Holds a lead screw's bearings and joins the motor to a small stage. Datum: face against the stage, on the screw axis; x toward the motor, z up, mm.

- Stage face: M4 threads at y ±23.5, z -9, 9 deep, screws driven from the motor end. The screw, running in its nut, must be able to centre the housing by 0.2.
- Bearing pair 16 OD, 10 long in all, from x 2; outer rings clamped by an M18 x 1 ring ending at x 19.5. An 8 mm screw collar and its box spanner pass in front.
- Coupling 19 x 21, middle at x 32; clamp screws at x 24.5 and 39.5, y ±6, turned from above.
- Motor end: NEMA 11, pilot 22, M2.5 on a 23 square.
- The stage's table passes over at z 14.5.
- Later switch: M2.5 at x 22.5 and 32, z -8.5, side -y.
- Thrust 680 N either way.

Make 300 yearly.

Bearing seat, ring thread and motor pilot must share one axis, so all three are bored from the motor end in one set-up. The housing is milled from 6061-T6 and anodised.

It is 47 mm long, 33.5 wide and 28 high, which passes 0.5 mm under the table. The 22 mm pilot bore runs on round the coupling with 1.5 mm to spare and leaves 3 mm of wall above. Four 7 mm holes in the top reach the clamp screws.

The bearings rest on a 2 mm front wall with a 13 mm opening for collar and spanner. Four slots, 21 mm long, let M2.5 x 30 screws reach the motor end.

A flange 56 wide and 7.5 thick takes the M4 screws in 4.5 mm holes, so the housing can float 0.25 mm. They lie below the axis: 680 N pulls each with 680 x 14/5/2 = 950 N and bends the flange. Counting only the 5 mm of its root above the slots, that is 137 MPa, half the yield of 6061-T6. A 4 mm hole also enters from the side.

The model, in OpenSCAD:

```openscad
// Drive housing.

$fn = 96;
eps = 0.01;

EDGE_BREAK = 0.3;
LEAD_IN = 0.3;
TAP_LEAD_IN = 0.2;
DRILL_POINT = 140;

HOUSING_LENGTH = 47;
HOUSING_WIDTH = 33.5;
HOUSING_HEIGHT = 28;
FLANGE_WIDTH = 56;
FLANGE_THICKNESS = 7.5;
FLANGE_HEIGHT = 8.5;
FLANGE_ROOT = 2.2;
FLANGE_CHAMFER = 1.5;
FLANGE_SCREWS = [for (k = [-1, 1]) [k * 23.5, -9]];
FLANGE_HOLE = 4.5;  // the screw in its nut pilots the housing, which floats 0.25 each way until it is tightened
NEMA11_SQUARE = 23;
PILOT_D = 22;
NEMA11_HOLES = [for (i = [-1, 1], k = [-1, 1]) [i, k] * NEMA11_SQUARE / 2];
SLOT_WIDTH = 6.4;
SLOT_LENGTH = 21;
LONG_SCREW_HOLE = 2.7;
COUPLING_X = 32;
CLAMP_SPAN = 15;
CLAMP_OFFSET = 6;
CLAMP_HOLES = [for (i = [-1, 1], k = [-1, 1]) [COUPLING_X + i * CLAMP_SPAN / 2, k * CLAMP_OFFSET]];
CLAMP_HOLE = 7;
SIDE_KEY_PLACE = [COUPLING_X + CLAMP_SPAN / 2, 7];
SIDE_KEY_HOLE = 4;
SIDE_KEY_DEPTH = HOUSING_WIDTH / 2 - 5;
CLIP_XS = [22.5, 32];
CLIP_Z = -8.5;
CLIP_HOLE = 2.5;
CLIP_PITCH = 0.45;
CLIP_DEPTH = 3;
FRONT_WALL = 2;
FRONT_BORE = 13;
BEARING_D = 16;
RETAINER_THREAD = 18;
FINE_PITCH = 1;
SEAT_END = 11.5;
THREAD_START = 13.5;
THREAD_END = 20;
BORE_LEAD_IN = 0.5;

// The length of a drill's point.
function cone(d, angle = DRILL_POINT) = d / 2 / tan(angle / 2);

// A through hole: its mouth is at z = 0, and it runs down.
module plain(d, depth, lead_in = LEAD_IN) {
    r = d / 2;
    rotate_extrude()
        polygon([
            [0, eps], [r + lead_in, eps], [r + lead_in, 0], [r, -lead_in],
            [r, -depth - eps], [0, -depth - eps]
        ]);
}

// A blind tapped hole: d holds to depth, its drill goes on two pitches further.
module tapped(d, depth, pitch, lead_in = TAP_LEAD_IN) {
    r = d / 2;
    drill = d - pitch;
    drilled = depth + 2 * pitch;
    rotate_extrude()
        polygon([
            [0, eps], [r + lead_in, eps], [r + lead_in, 0], [r, -lead_in],
            [r, -depth], [drill / 2, -depth], [drill / 2, -drilled],
            [0, -drilled - cone(drill)]
        ]);
}

// The flange's section, in y and z, with its root fillets against the housing.
module flange_outline() {
    bottom = -HOUSING_HEIGHT / 2;
    top = FLANGE_HEIGHT - HOUSING_HEIGHT / 2;
    steps = 24;
    half = concat(
        [
            [FLANGE_WIDTH / 2 - FLANGE_CHAMFER, bottom],
            [FLANGE_WIDTH / 2, bottom + FLANGE_CHAMFER],
            [FLANGE_WIDTH / 2, top]
        ],
        [for (i = [0 : steps])
            let (a = 270 - 90 * i / steps)
            [HOUSING_WIDTH / 2 + FLANGE_ROOT * (1 + cos(a)), top + FLANGE_ROOT * (1 + sin(a))]]
    );
    polygon(concat(half, [for (i = [len(half) - 1 : -1 : 0]) [-half[i][0], half[i][1]]]));
}

// The housing's block, with the edges of its far end broken.
module block() {
    hull() {
        translate([0, -HOUSING_WIDTH / 2, -HOUSING_HEIGHT / 2])
            cube([HOUSING_LENGTH - EDGE_BREAK, HOUSING_WIDTH, HOUSING_HEIGHT]);
        translate([0, EDGE_BREAK - HOUSING_WIDTH / 2, EDGE_BREAK - HOUSING_HEIGHT / 2])
            cube([HOUSING_LENGTH, HOUSING_WIDTH - 2 * EDGE_BREAK, HOUSING_HEIGHT - 2 * EDGE_BREAK]);
    }
}

HOUSING_BORE = [
    [0, -eps], [FRONT_BORE / 2 + LEAD_IN, -eps], [FRONT_BORE / 2 + LEAD_IN, 0],
    [FRONT_BORE / 2, LEAD_IN], [FRONT_BORE / 2, FRONT_WALL], [BEARING_D / 2, FRONT_WALL],
    [BEARING_D / 2, SEAT_END - BORE_LEAD_IN],
    [(RETAINER_THREAD - FINE_PITCH) / 2, SEAT_END],
    [(RETAINER_THREAD - FINE_PITCH) / 2, THREAD_START],
    [RETAINER_THREAD / 2, THREAD_START], [RETAINER_THREAD / 2, THREAD_END],
    [PILOT_D / 2, THREAD_END], [PILOT_D / 2, HOUSING_LENGTH - BORE_LEAD_IN],
    [PILOT_D / 2 + BORE_LEAD_IN, HOUSING_LENGTH],
    [PILOT_D / 2 + BORE_LEAD_IN, HOUSING_LENGTH + eps], [0, HOUSING_LENGTH + eps]
];

module housing() {
    difference() {
        union() {
            block();
            rotate([90, 0, 90])
                linear_extrude(FLANGE_THICKNESS)
                    flange_outline();
        }

        rotate([0, 90, 0])
            rotate_extrude()
                polygon(HOUSING_BORE);

        // Slots for the motor's screws, open to the top and bottom
        translate([-eps, 0, 0])
            rotate([90, 0, 90])
                linear_extrude(SLOT_LENGTH + eps)
                    for (p = NEMA11_HOLES)
                        hull() {
                            translate(p) circle(d = SLOT_WIDTH);
                            translate([p[0], p[1] * 1.5]) circle(d = SLOT_WIDTH);
                        }

        for (p = NEMA11_HOLES)
            translate([HOUSING_LENGTH, p[0], p[1]])
                rotate([0, 90, 0])
                    plain(LONG_SCREW_HOLE, HOUSING_LENGTH - SLOT_LENGTH);

        for (p = FLANGE_SCREWS)
            translate([0, p[0], p[1]])
                rotate([0, -90, 0])
                    plain(FLANGE_HOLE, FLANGE_THICKNESS);

        for (p = CLAMP_HOLES)
            translate([p[0], p[1], HOUSING_HEIGHT / 2])
                plain(CLAMP_HOLE, HOUSING_HEIGHT / 2);

        translate([SIDE_KEY_PLACE[0], -HOUSING_WIDTH / 2, SIDE_KEY_PLACE[1]])
            rotate([90, 0, 0])
                plain(SIDE_KEY_HOLE, SIDE_KEY_DEPTH);

        for (x = CLIP_XS)
            translate([x, -HOUSING_WIDTH / 2, CLIP_Z])
                rotate([90, 0, 0])
                    tapped(CLIP_HOLE, CLIP_DEPTH, CLIP_PITCH);
    }
}

housing();
```
